The shaft of a direct-drive propeller motor. Zero is the motor's mounting face, and up is towards the propeller.

Two ball bearings, 6 mm bore and 5 mm wide, have their lower faces at 2 and 23 mm. Their outer rings are fixed. The rotor must pull out by hand for service. A wave spring on the upper bearing's inner ring, 8.6 mm outside, works at 2 mm height and has to be pressed from above. Under the lower bearing, an M3 screw and washer take the lift.

The rotor bell has a 7 mm bore from 31 to 40 mm and must stop at 31 mm. The propeller flange has a 6 mm bore from 66 to 75.5 mm, closed above except for an M3 screw. Both are aluminium, pressed on for good.

Torque peaks at 2 N m, lift at 74 N, speed at 8,400 rpm. Dry outdoor use; 4,000 a year.

Bearings that slide on by hand need a hard, accurate journal, and use outdoors asks for stainless. So the shaft is 420, turned and knurled soft, then hardened and ground to 5.99 mm.

A collar of 8.6 mm, from 30 to 31 mm, does two jobs: its top stops the bell and its underside presses the wave spring. Above it is the 7 mm bell seat, then 6 mm up to the end at 75.5 mm.

Plain press fits might slip, so knurls carry the torque: 7.08 mm across and 4 mm long in the bell, 6.08 mm and 5 mm long in the flange. They are larger than the journal, but the bearings go on from the other end.

Both ends are tapped M3, 8 mm deep. Where the upper thread hollows the shaft, 2 N m gives about 50 MPa of shear, which is low for this steel.

The model, in FreeCAD:

```python
"""Motor shaft."""

import FreeCAD as App
import Part
from FreeCAD import Vector

CONE_TOP = 40
BEARING_W = 5
BEARING_Z = (2, 23)
TUBE_TOP = BEARING_Z[1] + BEARING_W
SHAFT_D = 6
JOURNAL_D = SHAFT_D - 0.01  # g6: it slides into both inner rings by hand, so that the wave spring can preload them
SHAFT_Z, SHAFT_THREAD = BEARING_Z[0], 8  # a washer on the shaft's end takes the lift straight to the lower inner ring
SPRING_H, SHAFT_COLLAR_D, SHAFT_COLLAR_T, BELL_SEAT_D = 2, 8.6, 1, 7  # the collar stops the bell and presses the wave spring
BELL_HUB_Z = TUBE_TOP + SPRING_H + SHAFT_COLLAR_T
KNURLS = [(BELL_SEAT_D + 0.08, 33, 37), (SHAFT_D + 0.08, 68, 73)]  # diameter, from, to; they carry the torque from bell to flange
HUB_Z = 66
PILOT_TOP = 12
PILOT_FLOOR = 2.5
SHAFT_TOP = HUB_Z + PILOT_TOP - PILOT_FLOOR


def turned(points):
    """The half section of a round piece from (radius, z)."""
    corners = [Vector(x, 0, z) for x, z in points]
    return Part.Face(Part.makePolygon(corners + corners[:1]))


r, journal, seat, collar, under = SHAFT_D / 2, JOURNAL_D / 2, BELL_SEAT_D / 2, SHAFT_COLLAR_D / 2, BELL_HUB_Z - SHAFT_COLLAR_T
shaft = turned([(0, SHAFT_Z), (journal - 0.3, SHAFT_Z), (journal, SHAFT_Z + 0.3), (journal, under), (collar, under), (collar, BELL_HUB_Z), (seat, BELL_HUB_Z),
                (seat, CONE_TOP - 0.5), (r, CONE_TOP), (r, SHAFT_TOP - 0.3), (r - 0.3, SHAFT_TOP), (0, SHAFT_TOP)]).revolve(Vector(0, 0, 0), Vector(0, 0, 1), 360)
for d, start, end in KNURLS:
    shaft = shaft.fuse(Part.makeCylinder(d / 2, end - start, Vector(0, 0, start)))
shaft = shaft.removeSplitter()
for z, direction in [(SHAFT_TOP, Vector(0, 0, -1)), (SHAFT_Z, Vector(0, 0, 1))]:
    shaft = shaft.cut(Part.makeCylinder(1.5, SHAFT_THREAD, Vector(0, 0, z), direction))
    shaft = shaft.cut(Part.makeCylinder(1.25, SHAFT_THREAD + 2, Vector(0, 0, z), direction))

result = shaft
Part.show(result)
```
